Inside a small drone a divider is needed between a 75 g battery pack, which slides in along y with its underside at z 16.1, and two circuit boards with their top faces at z 9 (mm; x from the centreline, y forward). Six screws with 3.2 mm heads, 1.4 high, hold the boards at x ±11.8, y -33.3, -0.2 and 19.8; from above, four frame ribs 0.9 thick end at z 16.1, from x ±17.1 outward at y -16 and 12, between side walls about 18.4 from the centreline. The boards lie in the belly, the shell that closes the body from below; its tail wall rises to z 15, at y -38 out to x ±10 and at y -47 beyond, with a notch for the latch. The pack's latch, 12 wide, hangs up to 5.2 below the pack inside the bay and travels in from the tail as far as y -12, while loose wires fill the space over the boards. We need 100,000 a year, and the piece should take no screws of its own.

With no screws allowed, I trap the floor between what is already there. It is a 1.1 mm ABS plate with its top at z 16.1, against the ends of the four ribs. Six legs, 6 mm long, stand on the boards. They are hollow, 5.4 mm outside and 3.6 inside, so each drops over a screw head and finds its own place. The plate's tail end lies on the belly's tail wall.

Kerbs 1.1 mm high run between the front and rear ribs with 0.2 mm at each end, so the sliding pack can't drag the floor along. The latch has a slot 12.8 mm wide, open to the tail and ending at y -11. A fence round it keeps loose wires out of the latch's way; a wire there could be caught by the next pack. A fence 2.8 mm deep would fail at that: it would end at z 12.2, 1.3 above the latch's lowest point and 3.2 above the boards, so wires 0.5 to 0.8 thick could slip under it. This one (FENCE_H) is 5.6 deep, which leaves 0.4 under it. The board must carry no parts along its line, so I ask the rear board's designer to keep a strip 2 mm wide free on its top face: along x ±6.85 from the tail edge, and across between them at y -10.55.

Moulding gives plate, fence and legs in one piece. The parting lies at the top face, and core pins form the hollow legs.

CAD program (CadQuery, mm):

```python
"""Bay floor. It lies in the frame, against the ends of four ribs; as the belly closes, its legs come to stand on the boards, round the screws' heads."""

from math import radians, tan
import cadquery as cq

WALL = 1.1
RIB = 0.9
DRAFT = 1.0
LOW_DRAFT = 0.6
GAP = 0.2
BOARD_T = 1.0
BAY_Z = 16.1
SIDE = 19.3
TAIL = [(0, -49.3, 38), (17.9, -44, 6), (SIDE, -20, 60)]
TAIL_WALL_Y = -35.5
FLOOR_RIBS_Y = (-16, 12)
FLOOR_RIB_X = 17.1
BELLY = [(10, -38, 2), (11.3, -47, 2.5), (18, -47, 4), (18.4, -33, 6), (20.9, -24, 6), (20.9, 35.3, 7.3)]
BOARD_Z = 8
MAIN_HOLES = [(11.8, -33.3), (11.8, -0.2)]
VIDEO_HOLES = [(11.8, 19.8)]
FLOOR_HALF, FLOOR_Y, FENCE_H = 18.1, (-39, 22.6), 5.6  # the fence ends 0.4 above the boards, less than the thinnest wire beside it (0.5)
PACK_HALF = 16.4
LATCH_HALF = 6
LATCH_FOOT = 7
LATCH_Y = (-49.3, -19)
LATCH_CATCH = -36.7
LATCH_PLAY = 0.4


def slope(angle):
    return tan(radians(angle))


def whole(half):
    """A symmetric outline, or a symmetric set of points, from its right half."""
    return [*half, *((-x, y) for x, y in reversed(half))]


def drafted(half_width, y0, y1, r, z0, z1):
    """A block with round corners that widens upward from z0 to z1."""
    profile = cq.Sketch().rect(2 * half_width, y1 - y0).vertices().fillet(r)
    return (
        cq.Workplane("XY", origin=(0, (y0 + y1) / 2, z0))
        .placeSketch(profile)
        .extrude(z1 - z0, taper=-LOW_DRAFT)
    )


def boss(points, z0, z1, d):
    """Round posts from z0 down to z1, d across at z1."""
    height = z0 - z1
    post = cq.Solid.makeCone(d / 2, d / 2 + height * slope(DRAFT), height)
    return (
        cq.Workplane("XY", origin=(0, 0, z1))
        .pushPoints(points)
        .eachpoint(lambda loc: post.moved(loc), True)
    )


BOARD_SCREWS = whole(MAIN_HOLES + VIDEO_HOLES)

seat, under, (tail, front), (rear_rib, front_rib) = BOARD_Z + BOARD_T, BAY_Z - WALL, FLOOR_Y, FLOOR_RIBS_Y
way, way_end = LATCH_HALF + LATCH_PLAY, LATCH_Y[1] + LATCH_FOOT + 1

floor = (
    cq.Workplane("XY", origin=(0, 0, under))
    .polyline(whole([
        (BELLY[0][0], tail),
        BELLY[1][:2],
        (PACK_HALF, BELLY[1][1]),
        (PACK_HALF, TAIL_WALL_Y),
        (PACK_HALF + 0.9, TAIL_WALL_Y + 1),
        (FLOOR_HALF, TAIL[2][1]),
        (FLOOR_HALF, front_rib + 2),
        (FLOOR_HALF - GAP, front_rib + 3),
        (FLOOR_HALF - GAP, front),
    ]))
    .close()
    .extrude(WALL)
)
for x, y, r in [(BELLY[0][0], tail, 1), BELLY[1], (PACK_HALF, BELLY[1][1], 2), (FLOOR_HALF - GAP, front, 2)]:
    floor = (
        floor.edges("|Z")
        .filter(lambda e: abs(abs(e.Center().x) - x) < 0.01 and abs(e.Center().y - y) < 0.01)
        .fillet(r)
    )

# a fence against wires in the latch's way
floor = floor.union(drafted(way + RIB, LATCH_CATCH, way_end + RIB, 1, under - FENCE_H, under))
floor = floor.cut(drafted(way, tail - 2, way_end, 0.5, under - FENCE_H, BAY_Z))

# kerbs that fit between the frame's ribs
kerb_x = (FLOOR_RIB_X + FLOOR_HALF) / 2
kerbs = (
    cq.Workplane("XY", origin=(0, (rear_rib + front_rib) / 2, BAY_Z))
    .pushPoints([(-kerb_x, 0), (kerb_x, 0)])
    .rect(FLOOR_HALF - FLOOR_RIB_X, front_rib - rear_rib - RIB - 2 * GAP)
    .extrude(WALL)
)
floor = floor.union(kerbs)

floor = floor.union(boss(BOARD_SCREWS, under, seat, 5.4))
floor = floor.cut(boss(BOARD_SCREWS, BAY_Z, seat, 3.6))

# vents
vents = (
    cq.Workplane("XY", origin=(0, 5.5, under))
    .rarray(6, 14, 3, 2)
    .slot2D(11, 3, 90)
    .extrude(WALL)
)
result = floor.cut(vents)
```
